The lid closes a sealed capacitor case for life and carries three terminals. Datum: the middle of the opening, x across and y along.

- The opening is 116.96 x 248.96 mm, in 1.52 mm steel. The two corners at -x have a 2.5 mm inside radius; the two at +x are square.
- Terminals stand at y = 0 and ±70 mm. Each has an insulating spigot, 19.6 mm in diameter with flats 16 mm apart facing ±x, which the lid must stop from turning.
- Round each spigot, an O-ring seals on the underside out to 30 mm diameter, and a porcelain seat of 38 mm bears on top. The clamp force is 2,000 N.
- Oil is filled through the lid, then shut off by a plug with a 7.8 mm shank and a 12 mm head.
- No leaks over the product's life; 600 a year.

For a joint that is never opened, welding beats any gasket, so the lid is a flat steel plate that fits inside the opening with 0.15 mm all round for a fillet weld. Its corners follow the case: rounded at -x, square at +x. A larger gap at a corner would be hard to close oil-tight.

The plate is 2.66 mm thick, heavier than the wall, to stay flat under the O-rings while the edge is welded.

Each terminal hole is 20 mm with flats 16.4 mm apart, 0.4 mm over the spigot, so the lid itself is the key. Laser cutting makes these holes as easily as round ones. The 8 mm fill hole sits in a corner at (47, 113), away from the porcelain seats and with 7 mm of plate to each edge.

The part in CadQuery (millimetres):

```python
"""Lid."""

import cadquery as cq

CASE_W = 120
CASE_L = 252
CASE_T = 1.52
BEND_R = 2.5  # all steel sheet
IN_W, IN_L = CASE_W - 2 * CASE_T, CASE_L - 2 * CASE_T
LID_T = 2.66
WELD_GAP = 0.15
FILL_AT, FILL_D = (47, 113), 8
PHASE_PITCH, KEY_PLAY = 70, 0.4
SPIGOT_D = 19.6
SPIGOT_FLATS = 16


def keyed(play=0):
    """Outline of a terminal's spigot or, with play, of its hole in the lid."""
    return (
        cq.Sketch()
        .circle((SPIGOT_D + play) / 2)
        .rect(SPIGOT_FLATS + play, 2 * SPIGOT_D, mode="i")
    )


key_hole = cq.Workplane("XY").placeSketch(keyed(KEY_PLAY)).extrude(LID_T)

lid = (
    cq.Workplane("XY")
    .box(IN_W - 2 * WELD_GAP, IN_L - 2 * WELD_GAP, LID_T, centered=(True, True, False))
    .edges("|Z and <X")
    .fillet(BEND_R - WELD_GAP)
)
for y in (-PHASE_PITCH, 0, PHASE_PITCH):
    lid = lid.cut(key_hole.translate((0, y, 0)))

lid = lid.cut(cq.Workplane("XY").moveTo(*FILL_AT).circle(FILL_D / 2).extrude(LID_T))

result = lid
```
